The shoulder motor of a welding robot lies in an iron drum and sticks out of its open end. This part closes that end.
- Datum: the drum's end face and axis.
- The drum is 214 mm outside and 194 mm inside, with four M4 threads, 10 mm deep, on a 188 mm circle. The threads are in bosses on the inside of the wall, 9 mm across and flush with the end face, which reach in to 89.5 mm from the axis.
- The motor's encoder, 94 mm across, stands 20 mm proud of the face. Its plug reaches 63 mm from the axis and 12 mm out, and its lead bends round beyond the plug, out to 85 mm from the axis near the face.
- The cap comes off for service from outside, with a plain hexagon key.
- Exposed to spatter, dust and the odd knock from a workpiece. No working load.
- 400 a year.

Knocks and hot spatter rule out thin plastic, and 400 a year will not pay for a die, so this is a sand casting in A356 over a single core.

It is a shallow cone, 208 mm across at the rim and 32 mm high. The roof is 4 mm thick, which leaves 8 mm beyond the encoder. The sides slope and need no further draft. The machined rim is about 8 mm wide, enough for a bead of sealant.

The screws sit on a 188 mm circle, right under the sloping side, where a closed counterbore would break out through the cone. I cut four notches, 8.5 mm wide and open to the outside, down to seats 9 mm above the rim. A solid column inside the cap backs each notch, so the inside stays closed. Straight columns, about 26 mm high, would drag the sand in the core box, so these have 1.5 degrees of draft and widen from 16 mm across at the rim to 17 mm near the roof.

The part in CadQuery (millimetres):

```python
"""Shoulder cap."""

import cadquery as cq

STOCK = 2.5  # left on a casting's machined faces
DRAFT = 1.5  # degrees
CLEAR = 4.5  # M4
NOTCH, NOTCH_RUN = 8.5, 12  # the open seat of an M4 in a cover's rim: its width, and how far it runs outward

CAP_2_PCD = 188
CAP_WALL = 4
CAP_2_R, CAP_2_TOP_R, CAP_2_H, CAP_2_SEAT = 104, 87, 32, 9


def turn(points):
    """Revolves the half section (radius, height) about z."""
    return cq.Workplane("XZ").polyline(points).close().revolve(360, (0, 0, 0), (0, 1, 0))


def at_screws(z, r=CAP_2_PCD / 2):
    """The four screws' bearings, at height z; x points out over the rim."""
    return cq.Workplane("XY", origin=(0, 0, z)).polarArray(r, 0, 360, 4)


def shoulder_cap_outer():
    return (
        turn([(0, -STOCK), (CAP_2_R + 0.2, -STOCK), (CAP_2_R, 3), (CAP_2_TOP_R + 2, CAP_2_H), (0, CAP_2_H)])
        .edges("%CIRCLE").edges("<<Z[1]").fillet(4)
        .faces(">Z").edges().fillet(7)
    )


def shoulder_cap_room():
    room = (
        turn([(0, -STOCK), (CAP_2_R - 7, -STOCK), (CAP_2_TOP_R - 3, CAP_2_H - CAP_WALL), (0, CAP_2_H - CAP_WALL)])
        .faces(">Z").edges().fillet(5)
    )
    # 16 across at the machined rim, wider toward the roof
    posts = at_screws(-STOCK).circle(7.9).extrude(CAP_2_H + STOCK, taper=-DRAFT)
    return room.cut(posts)


cap = shoulder_cap_outer().cut(shoulder_cap_room())

# Takes the machining stock off the rim
cap = cap.cut(cq.Workplane("XY").circle(400).extrude(-2 * STOCK))

# Cuts the screws' seats, open toward the rim
notches = (
    at_screws(CAP_2_SEAT, CAP_2_PCD / 2 + NOTCH_RUN / 2)
    .slot2D(NOTCH_RUN + NOTCH, NOTCH)
    .extrude(CAP_2_H)
)
cap = cap.cut(notches)

cap = cap.cut(at_screws(CAP_2_SEAT).circle(CLEAR / 2).extrude(-(CAP_2_SEAT + 3)))

result = cap
```
